- Holds an encoder circuit board and its back-up battery inside the connection box of a painting robot.
- Must pass through the box's opening: 286 × 72 mm, corners of 12 mm radius.
- Stands on four posts with M5 threads, at (±130, ±22) mm from the middle.
- Carries a 140 × 60 mm board centred at (−26, 0) and a 34 × 52 mm battery at (76, 0), whose fixing ears reach 66 mm. Both are fixed to small M3 weld studs.
- Somebody pushes plugs home with up to 50 N, anywhere between the posts.
- Clean, dry air; 0 to 40 °C.
- Quantity: 600 a year.

The parts on it weigh little, so the push on a plug decides the sheet. I treat the tray as a 68 mm wide strip on posts 260 mm apart. With 50 N in the middle, 2 mm sheet sees 72 MPa and gives about 2 mm. A 1 mm sheet would see 287 MPa, above the 210 at which 304 yields.

Flat sheet is therefore stiff enough without folded edges, which would take room in the opening. The outline is 280 × 68 mm with 11 mm corners. That leaves 3 mm at each end and 2 mm at each side as it comes out.

Stainless takes the weld studs and needs no paint afterwards. The blank is cut by laser and tumbled, so no edge cuts a lead. Its only holes are four of 5.5 mm over the posts.

The part in FreeCAD (millimetres):

```python
"""Board tray."""

import FreeCAD as App
import Part
from FreeCAD import Vector


def corners(x, y):
    return [(x, y), (-x, y), (-x, -y), (x, -y)]


CLEAR = {3: 3.4, 4: 4.5, 5: 5.5, 6: 6.6, 8: 9, 10: 11, 12: 13.5, 16: 17.5}  # ISO 273


class TRAY:
    w = 280
    h = 68
    r = 11
    t = 2
    screws = corners(130, 22)
    screw = (5, 12)


t = TRAY.t

p = Part.makeBox(TRAY.w, TRAY.h, t, Vector(-TRAY.w / 2, -TRAY.h / 2, 0))
upright = [e for e in p.Edges if e.BoundBox.ZLength > t / 2]
p = p.makeFillet(TRAY.r, upright)

d = CLEAR[TRAY.screw[0]]
holes = [Part.makeCylinder(d / 2, t + 2, Vector(x, y, -1)) for x, y in TRAY.screws]

result = p.cut(holes)
Part.show(result)
```
